To roll a heavy test machine away, a hand lever turns a shaft by 95° and pushes a castor leg down at least 7 mm. This part sits on the shaft's 14.5 mm square end and moves the leg through a bronze roller of 40 mm bore, 52 mm outside diameter and 7 mm width. Between the machine's side plate and the crank outside it there is 10.1 mm of room. The leg carries up to 1.3 kN. The roller must not wander outward. Eight a year are required.

An eccentric disc does the job in the width available. With its square hole 8 mm off centre, a turn from level to 5° past the bottom moves the leg 7.97 mm, and the load then helps to keep it there.

I turn it from C45 bar, 9.53 mm thick. The roller runs on a 39.92 mm diameter, with 0.08 mm of play; the pressure is 1,300 / (40 × 7) = 4.6 MPa. A 43 mm flange on the outer side keeps the roller between itself and the side plate.

The hole is drilled off centre and broached to 14.8 mm square with 1 mm corners. Its outer corners leave 3.2 mm of steel under the running surface, enough for a torque of 1.3 kN × 8 mm = 10 N m. Blackening finishes it.

CAD program (CadQuery, mm):

```python
"""Cam. An eccentric; the origin is on its roller's axis, in the face towards the side plate, and Z points outward."""

import cadquery as cq

T10 = 9.53

SHAFT_SQUARE = 14.5
CAM_D = 40
CAM_T = T10
ECCENTRIC = 8
ROLLER_W = 7
ROLLER_PLAY = 0.08
CAM_FLANGE_D = 43


def square_hole():
    """Takes the square on a lift shaft's end."""
    return (
        cq.Workplane("XY")
        .rect(SHAFT_SQUARE + 0.3, SHAFT_SQUARE + 0.3)
        .extrude(CAM_T)
        .edges("|Z")
        .fillet(1)
    )


result = (
    cq.Workplane("XY")
    .circle((CAM_D - ROLLER_PLAY) / 2)
    .extrude(ROLLER_W)
    .faces("<Z")
    .chamfer(0.5)
    .faces(">Z")
    .workplane()
    .circle(CAM_FLANGE_D / 2)
    .extrude(CAM_T - ROLLER_W)
    .cut(square_hole().translate((ECCENTRIC, 0, 0)))
)
```
